Between the end of a hand-turned M6 lock screw and a lathe tailstock's ground 12.67 mm steel spindle goes a small piece that passes on the locking force, normally about 150 N, without marking the spindle. It must go down through the M6 tapped hole, whose thread leaves 5 mm clear, and fill 3 mm between spindle and screw. The screw's end has a hole 2.52 mm across and 5 mm deep; the piece has to turn and rise with the screw, so that it cannot drop into the bore when the spindle is out. There is oil about, and 500 are needed a year.

Brass C360 is softer than the steel spindle, so the pad wears and the spindle does not. It is turned and parted off the rod in one go.

The head is 4.6 mm across, which clears the thread by 0.2 mm all round, and 3 mm thick. The locking force passes from the screw's end face into the head's shoulder: 150 N on 11.6 mm² is 13 MPa.

A 2.5 mm stem, 4 mm long, only holds the pad in the screw. A straight knurl raises it to 2.58 mm over 3 mm of its length, 0.06 mm tight in the hole. A chamfered end leads it in, and the hole's extra 1 mm of depth lets the shoulder seat first.

The model, in FreeCAD:

```python
"""Lock pad."""

import FreeCAD as App
import Part
from FreeCAD import Vector

LEAD_IN = 0.3
LOCK_PAD_D, LOCK_PAD_H = 4.6, 3
STEM_D, STEM_L, STEM_KNURL_L = 2.5, 4, 3  # the pad's stem is pressed into the lock screw on a straight knurl
STEM_KNURL_D = STEM_D + 0.08

knurl = Part.makeCylinder(
    STEM_KNURL_D / 2, STEM_KNURL_L, Vector(0, 0, LOCK_PAD_H + (STEM_L - STEM_KNURL_L) / 2)
)

pad = Part.makeCylinder(LOCK_PAD_D / 2, LOCK_PAD_H)
stem = Part.makeCylinder(STEM_D / 2, STEM_L - LEAD_IN, Vector(0, 0, LOCK_PAD_H))
lead_in = Part.makeCone(
    STEM_D / 2, STEM_D / 2 - LEAD_IN, LEAD_IN, Vector(0, 0, LOCK_PAD_H + STEM_L - LEAD_IN)
)

result = pad.multiFuse([stem, lead_in, knurl]).removeSplitter()
Part.show(result)
```
